Design the arm that carries one motor of a quadcopter. Each aircraft has four, at left- and right-handed corners, so we need 40,000 a year, and one part for all corners would please the stores.

Datum: the motor's axis, x outward along the arm, in mm. The motor stands on top with four M3 screws on a 19 circle, at 45° to x; its lugs reach 12.5 from the axis. It pulls up with 32 N. A lead connector 13.4 wide is taped on top of the arm.

Two body plates, 6 apart, clamp the root from x = −161.5 inward. M3 screws pass through at (−168, 0) and (−195, 0). Another M3 screw stands at (−203.9, 10.2) and holds the electronics. It must stay in when a broken arm is pulled outward. The root may fill x down to −216 and y from −7.5 to 22. At the rear corners a spacer of 5 diameter stands beside it at (−190.3, −10.2). The four roots meet round the aircraft's centre, at (−225.4, 9.9), so each must stay between the two lines that run out from there at +46° and −44° to x. At the front corners a side panel crosses the space from (−197, 14) to (−204, 22), and the root must keep to the centre's side of it.

The arm is a cantilever, and stiffness matters most, since a springy motor mount upsets the flight control. I use carbon-fibre laminate with half the plies along the arm, 6 mm thick to fill the clamp and 14 mm wide to carry the connector.

The weakest section is at the outer root screw: 32 × 168 = 5,376 N mm on 64.8 mm³ gives 83 MPa, against about 500. The motor lifts about 4 mm at 50 GPa.

It is milled flat with plain through holes and no counterbores, so either face can be up. Turning it over makes the other hand, and one part serves every corner.

The root widens to one side inside the body. There a notch of 1.6 mm radius wraps the electronics screw and opens toward the inner end, so the arm slides off outward. The motor end spreads to a pad that keeps about 3.6 mm of material outside the screw holes. It has a 7 mm bore in the middle and a small pointed ear.

CAD program (FreeCAD, mm):

```python
"""Arm. One arm for all four places: the front right and rear left ones lie face down."""

import math
import FreeCAD as App
import Part
from FreeCAD import Vector

MOTOR_X, MOTOR_Y = 149.5, 169
ARM_ANGLE, ARM_W, ARM_T = 46, 14, 6
M3_HOLE = 3.2
LOBE_SCREW = -168
ROOT_SCREW = -195
WAIST_R = 24
STACK = 30.5  # flight stack standard, 30.5 square, M3
MOTOR_CIRCLE = 19  # motor standard, four M3 on a 19 circle
PAD_BORE = 7
ARM_PAD = [(-14.5, -ARM_W / 2, 2), (-6.4, -14.9, 14), (9.8, -14.9, 36), (22, -11.5, 0.6), (21.8, -9.9, 0.6), (14.7, -4.7, 6),
           (14.7, 6.1, 14), (6.1, 14.7, 14), (-6.1, 14.7, 13), (-14.5, ARM_W / 2, 2)]
ROOT_END, ROOT_IN, ROOT_OUT = 7.5, 8, 20  # the root between the plates
QUARTERS = ((1, -1), (-1, -1), (-1, 1), (1, 1))  # front left, front right, rear right, rear left


def outline(corners):
    """A face in XY inside the corners (x, y, radius)."""
    points, turns = [Vector(x, y, 0) for x, y, r in corners], []
    for k, p in enumerate(points):
        back, on = (points[k - 1] - p).normalize(), (points[(k + 1) % len(points)] - p).normalize()
        half, r = back.getAngle(on) / 2, corners[k][2]
        turns.append((p + back * (r / math.tan(half)), p + (back + on).normalize() * (r / math.sin(half) - r), p + on * (r / math.tan(half))))
    edges = []
    for turn, following in zip(turns, turns[1:] + turns[:1]):
        edges.append(Part.Arc(*turn).toShape())
        edges.append(Part.LineSegment(turn[-1], following[0]).toShape())
    return Part.Face(Part.Wire(edges))


def four(*points):
    return [(sx * x, sy * y) for x, y in points for sx, sy in QUARTERS]


def along(u, v=0):
    """The point u along the rear left arm from its motor, and v toward its front edge."""
    a = math.radians(ARM_ANGLE)
    return MOTOR_X + u * math.cos(a) + v * math.sin(a), MOTOR_Y + u * math.sin(a) - v * math.cos(a)


def on_arm(x, y):
    """The reverse of along()."""
    a = math.radians(ARM_ANGLE)
    return (x - MOTOR_X) * math.cos(a) + (y - MOTOR_Y) * math.sin(a), (x - MOTOR_X) * math.sin(a) - (y - MOTOR_Y) * math.cos(a)


def arm_edge(x, side):
    """Where an edge of the rear left arm crosses x."""
    x0, y0 = along(0, side * ARM_W / 2)
    return x, y0 + (x - x0) * math.tan(math.radians(ARM_ANGLE))


MOTOR_SCREWS = four((MOTOR_CIRCLE / 2 / math.sqrt(2),) * 2)


def arm_outline():
    """The root is notched round the stack screw: with its two screws out and that one slackened, the arm comes off while the boards stay."""
    a, screw_at, r = math.radians(ARM_ANGLE), STACK / 2, M3_HOLE / 2
    notch = lambda x: (x, screw_at + r / math.cos(a) + (x - screw_at) * math.tan(a))
    root = [(*arm_edge(ROOT_OUT, 1), WAIST_R), (ROOT_OUT, ROOT_END, 1.5), (screw_at + r, ROOT_END, 1.5), (*notch(screw_at + r), r), (*notch(ROOT_IN), 1),
            (*arm_edge(ROOT_IN, -1), 5)]
    return outline(ARM_PAD + [(*on_arm(x, y), r) for x, y, r in root])


def hole(x, y, d):
    return Part.makeCylinder(d / 2, ARM_T + 2, Vector(x, y, -1))


arm = arm_outline().extrude(Vector(0, 0, ARM_T))
holes = [hole(x, y, M3_HOLE) for x, y in MOTOR_SCREWS + [(LOBE_SCREW, 0), (ROOT_SCREW, 0)]]
holes.append(hole(0, 0, PAD_BORE))

result = arm.cut(holes)
Part.show(result)
```
